The base of a 160 kg robot arm carries the first, vertical joint. Heights are from the floor, positions from the joint's axis.

- Floor: M16 anchors on a 220 mm square; plinth 300 mm square.
- Joint reducer: fixed output face, diameter 166, looking down at height 112; twelve M10 threads on a 136 circle, and a hole for a 6 mm locating pin 68 in front of the axis. Used grease leaves through the bore in this face, diameter 67, round the cable tube. Its case turns above: diameter 182 from height 117, 222 from 132, with screw heads down to 124.
- Turret: a turning skirt, inner radius 116.5, ends at height 146. A lug on it, in front at zero, has a 6 mm hole for the zero gauge, 136 from the axis.
- Stop: a 20 mm pin, 146 behind the axis, seated at 120 and 30 deep.
- Cables: twelve leads enter behind through a 114 × 158 plate, 181 from the axis, and rise in a pressed-in tube of 50 on the axis.
- Loads: 1,700 N m tilting, 1,225 N m about the axis.
- Coolant splashes must not reach the reducer.
- 400 a year.

Column, foot, cable neck and connector box make one hollow shape. At 400 a year a sand casting in grey iron gives it in one piece, with 3 mm of stock on the machined faces.

Tilting over a corner puts 1,700 / 0.311 = 5.5 kN on one anchor, light work for M16. The foot is 270 square and 16 thick under the anchor heads. The column's wall is about 13.

The reducer sits on a deck from height 92 to 112. Its twelve screws come from below, so the underside is open and has a seat for a cover.

Above the deck a well of radius 112.5 clears the turning case by 1.5, and its floor at 122 clears the screw heads by 2. The well's rim rises to 149 inside the turret's skirt, 1 mm from it and overlapping by 3. Splashes must climb that lip, and two 6 mm weep holes drain what gets in.

The model, in CadQuery:

```python
"""Base. The origin is on the axis of the joint (J1), at the floor: X points forward, Y up and Z to the right. The far side is +Z, the near side -Z."""

import math
import cadquery as cq

DRAFT, STOCK = 1.5, 3  # of sand castings: hubs and sides lean away from the parting
DOWEL = (6, 16)
DOWEL_ROOM = 1
J1_BODY_D = 182
J1_OUTPUT_D, J1_OUTPUT_HEIGHT = 166, 38  # diameter, height of its face
J1_OUTPUT_SCREWS = (10, 12, 136)  # thread, count, circle
J1_DOWEL_R = 68
STOP_DEPTH = 30
BENDING_PIN = 20
BENDING_LEVER = 26
BENDING_BUFFER = (30, 40)
ZERO_GAUGE = 6
FOOT, FOOT_CORNER, FOOT_THICK = 270, 28, 20
ANCHOR_PITCH, ANCHOR_HOLE, ANCHOR_SEAT = 220, 18, 16  # M16 anchors
BASE_R, BASE_WAIST, BASE_RING_R = 127, 120, 128
BASE_RING_Y, BASE_TOP, BASE_WALL = 120, 149, 13
DECK_UNDER = 92
TAIL_X, TAIL_HALF, BOX_X, BOX_HALF, BOX_LOW, BOX_HIGH = -148, 60, -181, 80, 8, 124  # neck and connector box behind the base
J1_SEAT = 150  # the reducer's case under the turret
J1_OUTPUT = J1_SEAT - J1_OUTPUT_HEIGHT
WELL_R, LIP_R, LEDGE_Y, SKIRT_GAP = 112.5, 115.5, 145, 1  # the turret's skirt hangs over a lip, and keeps splashes out of the well round the reducer
WEEPS, WEEP_D = [(x, J1_OUTPUT + 2) for x in (-20, 20)], 6  # x, y: open holes on the far side drain the well below the reducer's seal
DRAIN_ANGLE, DRAIN_Y = 45, 133  # the well is flushed through this plug
SKIRT_Y = LEDGE_Y + SKIRT_GAP
J1_BUFFER_X, J1_BUFFER_Y = -146, SKIRT_Y - BENDING_LEVER
J1_ZERO_X, ZERO_BOSS_R = 136, 8  # a boss in front, under the turret's lug
OUTLET_Y, OUTLET_SEAT, OUTLET_RISER = 102, 118.5, 30  # used grease leaves J1 through the deck, on the far side
PASSAGE_HALF, PASSAGE_TOP = 49, 82  # of the leads, through the neck
BASE_EARTH, BASE_EARTH_X = (60, -56), -161  # y, z
SLEEVE_OD = 50
BOTTOM_D = 252
BOTTOM_SCREWS = (12, 240)
BOTTOM_SEAT = 8
PITCH = {4: 0.7, 5: 0.8}
CLEARANCE = {10: 11}


def drafted(x0, y0, x1, y1, r, half, draft=DRAFT):
    """The rounded rectangle drawn from the parting to both sides, with draft."""
    outline = cq.Sketch().rect(x1 - x0, y1 - y0).vertices().fillet(r)
    return (
        cq.Workplane("XY", origin=((x0 + x1) / 2, (y0 + y1) / 2, 0))
        .placeSketch(outline)
        .extrude(half, taper=draft)
        .mirror("XY", union=True)
    )


def spun(profile, rounds=None):
    """The profile [(radius, height), ...] turned about the axis of the joint; rounds gives radii for its corners by their number."""
    outline = cq.Sketch().polygon([*profile, profile[0]])
    for k, radius in (rounds or {}).items():
        outline = outline.reset().vertices(cq.NearestToPointSelector((*profile[k], 0))).fillet(radius)
    return cq.Workplane("XY").placeSketch(outline).revolve(360, (0, 0, 0), (0, 1, 0))


def drilled(places, d, depth, pilot=None, extra=0, point=140):
    """Blind holes below the places of a workplane; the pilot drill goes deeper by extra, and leaves its point."""
    pilot = pilot or d
    step = [(pilot / 2, -depth), (pilot / 2, -depth - extra)] if extra else []
    tip = -depth - extra - pilot / 2 / math.tan(math.radians(point / 2))
    tool = (
        cq.Workplane("XZ")
        .polyline([(0, 0), (d / 2, 0), (d / 2, -depth), *step, (0, tip)])
        .close()
        .revolve(360, (0, 0, 0), (0, 1, 0))
        .val()
    )
    return places.eachpoint(lambda loc: tool.moved(loc), True)


def tapped(places, d, depth, fine=0):
    pitch = fine or PITCH[d]
    return drilled(places, d, depth, round(d - pitch + 0.001, 1), 3 * pitch)


def reamed(places, d, depth):
    return drilled(places, d, depth, round(d - 0.2, 1), 0.5)


BOX_MID = (BOX_LOW + BOX_HIGH) / 2
BOX_OPENING = (BOX_LOW + 15, -BOX_HALF + 15, BOX_HIGH - 15, BOX_HALF - 15)  # y, z to y, z
FLOOR_PINS = [(x * 122, 78) for x in (-1, 1)]
JACKS = [(x * 70, z * 122) for x in (-1, 1) for z in (-1, 1)]  # threads for levelling screws


def base_skin():
    foot = drafted(-FOOT / 2, -20, FOOT / 2, FOOT_THICK, 4, FOOT / 2, draft=1.1).intersect(
        cq.Workplane("XZ").rect(FOOT + 2, FOOT - 2).extrude(-40).edges("|Y").fillet(FOOT_CORNER)
    )
    # column and top ring
    column = spun(
        [(0, 0), (BASE_R + 4, 0), (BASE_R + 4, FOOT_THICK), (BASE_R, FOOT_THICK + 4), (BASE_WAIST, BASE_RING_Y - 3),
         (BASE_RING_R, BASE_RING_Y + 1), (BASE_RING_R, BASE_TOP), (0, BASE_TOP)],
        rounds={3: 6, 4: 5, 5: 3},
    )
    neck = drafted(TAIL_X - 14, BOX_LOW + 3, -90, BOX_HIGH - 3, 8, TAIL_HALF)
    # connector box
    box = drafted(BOX_X - STOCK - 1, BOX_LOW, TAIL_X, BOX_HIGH, 3, BOX_HALF, draft=1.1)
    zero_boss = drafted(BASE_RING_R - 10, BASE_RING_Y + 4, J1_ZERO_X + ZERO_BOSS_R, LEDGE_Y + STOCK, 3, ZERO_BOSS_R, draft=3)
    return foot.union(column).union(neck).union(box).union(zero_boss)


def base_room(reach=10):
    """The inside of the base, open below and behind by reach."""
    inner, under = BASE_R - BASE_WALL, DECK_UNDER - STOCK
    y0, z0, y1, z1 = BOX_OPENING
    room = spun([(0, -reach), (inner, -reach), (inner, FOOT_THICK), (inner - 5, under), (0, under)], rounds={3: 8})
    # cable passage
    passage = (
        cq.Workplane("YZ", origin=(-90, (y0 + 1 + PASSAGE_TOP) / 2, 0))
        .rect(PASSAGE_TOP - y0 - 1, 2 * PASSAGE_HALF)
        .extrude(TAIL_X + 70)
        .edges("|X")
        .fillet(10)
    )
    # room for the connectors and the board
    connectors = (
        cq.Workplane("YZ", origin=(TAIL_X - 11, BOX_MID, 0))
        .rect(y1 - y0, z1 - z0)
        .extrude(BOX_X - STOCK - reach - TAIL_X + 11)
        .edges("|X")
        .fillet(8)
    )
    # pad of the earth screw
    pad_y, pad_z, pad_end = *BASE_EARTH, -BOX_HALF + 10
    pad = (
        cq.Workplane("YZ", origin=(TAIL_X - 10, pad_y, (pad_z + pad_end) / 2))
        .slot2D(pad_z - pad_end + 13, 13, 90)
        .extrude(BASE_EARTH_X - 2 - TAIL_X + 10)
    )
    # wall round the stop pin
    pin_wall = cq.Workplane("XZ", origin=(J1_BUFFER_X, PASSAGE_TOP + 2, 0)).circle(16).extrude(PASSAGE_TOP - y1)
    return room.union(passage).union(connectors).cut(pad).cut(pin_wall)


def make_base():
    base = base_skin().cut(base_room())

    # levelling screws and their reliefs
    base = base.cut(drilled(cq.Workplane("XZ", origin=(0, -STOCK - 2, 0)).pushPoints(JACKS), 14, STOCK + 8, point=118))
    base = base.cut(cq.Workplane("XZ", origin=(0, 6, 0)).pushPoints(JACKS).circle(4).extrude(6 - FOOT_THICK))

    # seats of the bottom cover and the reducer screws, lead-in of the cable sleeve
    base = base.cut(spun([
        (0, -1), (BOTTOM_D / 2 + 1, -1), (BOTTOM_D / 2 + 1, BOTTOM_SEAT), (82, BOTTOM_SEAT), (82, DECK_UNDER),
        (SLEEVE_OD / 2 + 0.5, DECK_UNDER), (SLEEVE_OD / 2 + 0.5, DECK_UNDER + 1.5), (0, DECK_UNDER + 1.5)]))
    # reducer screws
    thread, count, circle = J1_OUTPUT_SCREWS
    base = base.cut(
        cq.Workplane("XZ", origin=(0, DECK_UNDER, 0))
        .polarArray(circle / 2, 180 / count, 360, count)
        .circle(CLEARANCE[thread] / 2)
        .extrude(-27)
    )
    # cover screws
    count, circle = BOTTOM_SCREWS
    base = base.cut(tapped(cq.Workplane("XZ", origin=(0, BOTTOM_SEAT, 0)).polarArray(circle / 2, 180 / count, 360, count), 5, 9))
    # anchors and their seats
    base = base.cut(
        cq.Workplane("XZ").rarray(ANCHOR_PITCH, ANCHOR_PITCH, 2, 2).circle(ANCHOR_HOLE / 2).extrude(-FOOT_THICK - 1)
    )
    base = base.cut(
        cq.Workplane("XZ", origin=(0, ANCHOR_SEAT, 0))
        .rarray(ANCHOR_PITCH, ANCHOR_PITCH, 2, 2)
        .circle(17)
        .extrude(ANCHOR_SEAT - FOOT_THICK - 1)
    )
    # floor pins
    base = base.cut(cq.Workplane("XZ").pushPoints(FLOOR_PINS).circle(5).extrude(-FOOT_THICK - 1))

    # seats of the cable sleeve and the reducer, room for the reducer and its case screws, ledge
    sleeve_r, seat_r, body_r, ledge_r = SLEEVE_OD / 2, J1_OUTPUT_D / 2, J1_BODY_D / 2 + 2, J1_ZERO_X + ZERO_BOSS_R + 2
    base = base.cut(spun([
        (0, DECK_UNDER - 0.5), (sleeve_r, DECK_UNDER - 0.5), (sleeve_r, J1_OUTPUT - 0.3), (sleeve_r + 0.3, J1_OUTPUT),
        (seat_r, J1_OUTPUT), (seat_r, J1_OUTPUT + 3.5), (seat_r + 0.5, J1_OUTPUT + 4),
        (body_r, J1_OUTPUT + 4), (body_r, 122), (WELL_R, 122), (WELL_R, BASE_TOP),
        (LIP_R, BASE_TOP), (LIP_R, LEDGE_Y), (ledge_r, LEDGE_Y), (ledge_r, BASE_TOP + 4), (0, BASE_TOP + 4)]))
    # buffer seat and stop pin
    base = base.cut(
        cq.Workplane("XZ", origin=(J1_BUFFER_X, J1_BUFFER_Y, 0))
        .circle(BENDING_BUFFER[0] / 2 + 2)
        .extrude(J1_BUFFER_Y - BOX_HIGH - 1)
    )
    base = base.cut(reamed(cq.Workplane("ZX", origin=(J1_BUFFER_X, J1_BUFFER_Y, 0)), BENDING_PIN, STOP_DEPTH))
    # the seat of the pin that clocks the reducer's output, H7 for an n6 shank
    base = base.cut(reamed(cq.Workplane("ZX", origin=(J1_DOWEL_R, J1_OUTPUT, 0)), DOWEL[0], DOWEL[1] / 2 + DOWEL_ROOM))
    # zero hole
    base = base.cut(
        cq.Workplane("XZ", origin=(J1_ZERO_X, LEDGE_Y, 0)).circle(ZERO_GAUGE / 2).extrude(LEDGE_Y - BASE_RING_Y - 4)
    )
    # grease way
    base = base.cut(drilled(cq.Workplane("ZX", origin=(0, J1_OUTPUT, OUTLET_RISER)), 5, J1_OUTPUT - OUTLET_Y))

    # connector face and plate screws
    base = base.cut(cq.Workplane("YZ", origin=(BOX_X, BOX_MID, 0)).rect(BOX_HIGH - BOX_LOW + 12, 2 * BOX_HALF + 12).extrude(-STOCK - 2))
    base = base.cut(tapped(cq.Workplane("ZY", origin=(BOX_X, BOX_MID, 0)).rarray(62, 100, 3, 2), 5, 12))
    # earth seat and screw
    base = base.cut(cq.Workplane("YZ", origin=(BASE_EARTH_X, *BASE_EARTH)).circle(7).extrude(-STOCK))
    base = base.cut(tapped(cq.Workplane("ZY", origin=(BASE_EARTH_X, *BASE_EARTH)), 4, 8))

    # grease outlet, its seat and way
    outlet = cq.Workplane("XY", origin=(0, OUTLET_Y, OUTLET_SEAT))
    base = base.cut(outlet.circle(9).extrude(STOCK + 1))
    base = base.cut(tapped(cq.Workplane("XY", origin=(0, OUTLET_Y, OUTLET_SEAT)), 10, 11, fine=1))
    base = base.cut(drilled(cq.Workplane("XY", origin=(0, OUTLET_Y, OUTLET_SEAT)), 8.5, OUTLET_SEAT - OUTLET_RISER))
    # weep holes
    base = base.cut(
        drilled(cq.Workplane("XY", origin=(0, 0, BASE_WAIST + 1)).pushPoints(WEEPS), WEEP_D, BASE_WAIST - J1_OUTPUT_D / 2 - 1)
    )

    # drain and its seat, turned round to the near side
    for d, length in ((22, -2.5), (16, 16)):
        base = base.cut(
            cq.Workplane("XY", origin=(0, DRAIN_Y, -BASE_RING_R + 1.5))
            .circle(d / 2)
            .extrude(length)
            .rotate((0, 0, 0), (0, 1, 0), -DRAIN_ANGLE)
        )
    return base


result = make_base()
```
